- Purpose: stop the fragments if a centrifuge rotor bursts. The rotor weighs about 3.2 kg, turns at 55,000 rpm and stores about 147 kJ.
- Datum: the rotor axis and the floor of a ring-shaped seat that carries the part.
- The seat begins at a diameter of 221.4 mm.
- Outside stands a steel vacuum wall with a bore of 256 mm, 10 mm thick.
- Above is a clamped steel plate, 142 mm over the seat. The part must not take its clamping force, since the wall has to press on its seals.
- Inside is a thin aluminium bowl, 216 mm in diameter.
- Surroundings: vacuum, with room air and some moisture whenever the chamber is opened.
- Mass up to 16 kg.
- Needed: 400 a year.

A burst ring has to stretch without tearing, so toughness counts for more than hardness. I choose 42CrMo4, quenched and tempered, turned from a forged ring that has no weld, and nickel plated against moisture.

The ring uses nearly all the room: 222 mm inside, 255 mm outside, 141.5 mm high. That makes it 16.5 mm thick and 13.7 kg. If half the energy goes into stretching it, the strain is 73,500 J / (0.00175 m³ × 750 MPa) = 5.6%; this steel stretches about 11% before it breaks. The half is an assumption, and a ring that stretches so far also presses on the wall, so a burst test has to confirm it.

The ring is fastened to nothing. It has 0.5 mm to the wall and 0.5 mm to the plate above, so the clamping force passes it by. Until it is pressed against the wall, fragments can drag it round, which passes less of their spin to the chamber. It is a plain ring, with no hole or step from which a crack could start.

CAD program (build123d, mm):

```python
"""Guard ring."""

from build123d import *

GAP = 0.5
FLOOR_Z = 141
FLOOR_T = 15
SEAT_DEPTH = 2
TOP_Z = 296
FLOOR_TOP = FLOOR_Z + FLOOR_T
SEAT_Z = FLOOR_TOP - SEAT_DEPTH
GUARD_R = (111, 127.5)


def turned(profile):
    """A body of revolution from its (r, z) outline."""
    with BuildPart() as p:
        with BuildSketch(Plane.XZ):
            Polygon(*profile, align=None)
        revolve(axis=Axis.Z)
    return p.part


def ring(inner, outer, low, high):
    return turned([(inner, low), (outer, low), (outer, high), (inner, high)])


WALL_H = TOP_Z - SEAT_Z
GUARD_H = WALL_H - GAP

result = ring(*GUARD_R, 0, GUARD_H)
```
